This is the chassis of a small indoor robot car; 500 are needed a year. Datum: its top face above the wheel axle, on the centre line; x toward the tail, z up, every y on both sides.

- Drive plates: upright faces at y 50, M3 at x −29.5 and 18.5, z −22 and −12. Drives 32.4 x 12.5 pass through, centred at x −5.5, z −20.
- Wheel load: 33 N upward at y 61.
- M3 clearance: posts (−79, 36), (17, 36), (−124.5, 8); pivots (−131.5, 8); caster (−122.5, 14), (−99.5, 14).
- M2 clearance: switches (−131.5, 36.75), (−131.5, 46.25), (37.5, 25.75), (37.5, 35.25).
- M3 screws without nuts: (30, 9), (−44.5, 23), (−124.7, 52), (−57.5, 52), (37, 0).
- Feelers strike the front edge at x −135 with 110 N.
- Leads pass down near x −31 and at the nose.
- Holder of six AA cells, 45 x 58 x 28: seats under the top, centred at x −3.75, y 0. Its 10 mm strap passes through the top near x −31 and at the datum.
- Tyres, radius 30, start at y 57.
- Pupils screw on extras.

One sheet has to hold a flat top and two upright faces, so I laser-cut 2 mm aluminium 5052 and bend two flanges down. At 500 a year that needs no mould. The inside bend radius is 2 mm, equal to the thickness. Relief slots 2 mm wide run 2 mm past the start of each bend, so the sheet doesn't tear there.

Each flange is 59 mm long with a 40 x 17 mm window. Level with the bolts 12.2 mm of metal is left. A wheel load of 33 N, 12 mm from the flange's middle, gives 33 x 12 / 8.1 mm³ = 49 MPa, about a quarter of yield.

The nine M3 threads have four pitches in the sheet. The top is 114 mm wide at the nose and narrows to 94 mm at the tail, inside the tyres. A 9.5 x 32 mm slot and a 6 mm wide nose notch pass the leads. The slot and a 21 mm round hole take the cell holder's strap. Forty-seven 3.4 mm holes are left for pupils' extras, the same size as the deck's other M3 clearance holes. Holes of 3 mm would be too tight for the M3 screws used on the rest of the car: such a screw is up to 2.98 mm across, so 0.02 mm of play would be left and many would jam.

CAD program (CadQuery, mm):

```python
"""Deck."""

import math

import cadquery as cq

M3 = 3
M3_CLEAR = 3.4
M2_WIDE = 2.4
BEAM_PITCH = 8
SIDES = (-1, 1)  # left, right
DECK_Z, DECK_T, BEND_R = 50, 2, 2
DECK_NOSE, DECK_TAIL, NOSE_HALF, TAIL_HALF, DECK_CORNER = -135, 41, 57, 47, 1
FLANGE_Y, FLANGE_L, FLANGE_H, FLANGE_CORNER = 50, 59, 30, 2
RELIEF_W, RELIEF_Y = 2, 45
WINDOW_L, WINDOW_H, WINDOW_Z = 40, 17, 31.5
ROUND_WAY_D = 21
SLOT_X, SLOT_W, SLOT_L = -31, 9.5, 32
NOSE_WAY_W, NOSE_WAY_L = 6, 4.5  # the nose switches' leads go round the edge in this notch, out of an obstacle's reach
EDGE_Y, EDGE_PITCH = 52, 9.6
SPARE_HOLES = [(-120, 41), (-119.5, 9), (-111, 17), (-98, 0), (-87.5, 42), (-85, 12), (-85, 23), (-80.5, 42.5), (-80.5, 47.5),
               (-64.5, 12), (-64.5, 23), (-44.5, 9), (-39, 42), (23, 16), (24.5, 8), (37, 6), (37, 16)]
TIE_HOLE, TIE_D = (27, 40.5), 4
SERVO_X = -5.5  # middle of the case, from its output
PLATE_Z = 33
BOLT_PITCH_X, BOLT_PITCH_Z = 48, 10  # the lug holes of a standard servo
CASTER_X = -111
CASTER_HOLES = (23, 28)
CASTER_SPOTS = [(CASTER_X + i * CASTER_HOLES[0] / 2, s * CASTER_HOLES[1] / 2) for i in SIDES for s in SIDES]
REAR_PILLAR, LINE_PILLAR, NOSE_POST = (30, 9), (-44.5, 23), (-124.5, 8)
BRICK_SCREW = 4  # its cross hole, from the studded face
SIDE_BRICK_X = -57.5
NOSE_BRICK_X = SIDE_BRICK_X - 7 * EDGE_PITCH
TAIL_BRICK_X = DECK_TAIL - BRICK_SCREW
SWITCH_PITCH = 9.5
SWITCH_INSET, TAIL_SWITCH_Y, NOSE_SWITCH_Y = 3.5, 30.5, 41.5
NOSE_SWITCH_X = DECK_NOSE + SWITCH_INSET
TAIL_SWITCH_X = DECK_TAIL - SWITCH_INSET
PIVOT = (-131.5, 8)
BOARD_X = -31
BOARD_ROW_Y = 36
BOARD_HOLES = 13
BOARD_POST_X = (BOARD_HOLES - 1) * BEAM_PITCH / 2


def both(*spots):
    """Each spot and its twin across the centre line."""
    return sorted({(x, s * y) for x, y in spots for s in SIDES})


BOARD_POSTS = both(*[(BOARD_X + i * BOARD_POST_X, BOARD_ROW_Y) for i in SIDES])
SWITCH_SPOTS = both(*[(x, y + i * SWITCH_PITCH / 2) for x, y in ((NOSE_SWITCH_X, NOSE_SWITCH_Y), (TAIL_SWITCH_X, TAIL_SWITCH_Y)) for i in SIDES])
BOLT_SPOTS = [(SERVO_X + i * BOLT_PITCH_X / 2, PLATE_Z + k * BOLT_PITCH_Z / 2) for i in SIDES for k in SIDES]
POST_SPOTS = both(NOSE_POST) + BOARD_POSTS
DECK_TAPPED = both(REAR_PILLAR, LINE_PILLAR, (NOSE_BRICK_X, EDGE_Y), (SIDE_BRICK_X, EDGE_Y), (TAIL_BRICK_X, 0))
SPARE_SPOTS = both(*SPARE_HOLES, *[(SIDE_BRICK_X + k * EDGE_PITCH, EDGE_Y) for k in range(-6, 2) if k])
DECK_HOLES = {TIE_D: both(TIE_HOLE), M2_WIDE: SWITCH_SPOTS, M3_CLEAR: SPARE_SPOTS + CASTER_SPOTS + POST_SPOTS + both(PIVOT),
              M3: DECK_TAPPED}


def deck_top():
    """The deck's flat middle, as far as the start of the two bends."""
    front, rear, bend = SERVO_X - FLANGE_L / 2, SERVO_X + FLANGE_L / 2, FLANGE_Y - DECK_T - BEND_R
    relief = RELIEF_W / 2
    top = (
        cq.Workplane("XY")
        .moveTo(DECK_TAIL, 0)
        .lineTo(DECK_TAIL, TAIL_HALF)
        .lineTo(rear + RELIEF_W, TAIL_HALF)
        .lineTo(rear + RELIEF_W, RELIEF_Y)
        .threePointArc((rear + relief, RELIEF_Y - relief), (rear, RELIEF_Y))
        .lineTo(rear, bend)
        .lineTo(front, bend)
        .lineTo(front, RELIEF_Y)
        .threePointArc((front - relief, RELIEF_Y - relief), (front - RELIEF_W, RELIEF_Y))
        .lineTo(front - RELIEF_W, NOSE_HALF)
        .lineTo(DECK_NOSE, NOSE_HALF)
        .lineTo(DECK_NOSE, NOSE_WAY_W / 2)
        .lineTo(DECK_NOSE + NOSE_WAY_L, NOSE_WAY_W / 2)
        .lineTo(DECK_NOSE + NOSE_WAY_L, 0)
        .mirrorX()
        .extrude(-DECK_T)
        .edges("|Z")
        .filter(lambda e: abs(e.Center().y) > bend + 0.5 or abs(e.Center().y) < NOSE_WAY_W)
        .fillet(DECK_CORNER)
    )
    slot = cq.Workplane("XY").center(SLOT_X, 0).rect(SLOT_W, SLOT_L).extrude(-DECK_T).edges("|Z").fillet(DECK_CORNER)
    top = top.cut(slot).cut(cq.Workplane("XY").circle(ROUND_WAY_D / 2).extrude(-DECK_T))
    for d, spots in DECK_HOLES.items():
        top = top.cut(cq.Workplane("XY").pushPoints(spots).circle(d / 2).extrude(-DECK_T))
    return top


def deck_flange():
    """The right flange with its bend."""
    outer = BEND_R + DECK_T
    bend, diagonal = FLANGE_Y - outer, math.sqrt(0.5)
    flange = (
        cq.Workplane("YZ", origin=(SERVO_X, 0, 0))
        .moveTo(bend, 0)
        .threePointArc((bend + outer * diagonal, -outer + outer * diagonal), (FLANGE_Y, -outer))
        .lineTo(FLANGE_Y, -FLANGE_H)
        .lineTo(FLANGE_Y - DECK_T, -FLANGE_H)
        .lineTo(FLANGE_Y - DECK_T, -outer)
        .threePointArc((bend + BEND_R * diagonal, -outer + BEND_R * diagonal), (bend, -DECK_T))
        .close()
        .extrude(FLANGE_L / 2, both=True)
        .edges("|Y")
        .edges("<Z")
        .fillet(FLANGE_CORNER)
    )
    window = (
        cq.Workplane("XZ")
        .center(SERVO_X, WINDOW_Z - DECK_Z)
        .rect(WINDOW_L, WINDOW_H)
        .extrude(-FLANGE_Y)
        .edges("|Y")
        .fillet(DECK_CORNER)
    )
    bolts = (
        cq.Workplane("XZ")
        .pushPoints([(x, z - DECK_Z) for x, z in BOLT_SPOTS])
        .circle(M3_CLEAR / 2)
        .extrude(-FLANGE_Y)
    )
    return flange.cut(window).cut(bolts)


flange = deck_flange()
result = deck_top().union(flange).union(flange.mirror("XZ"))
```
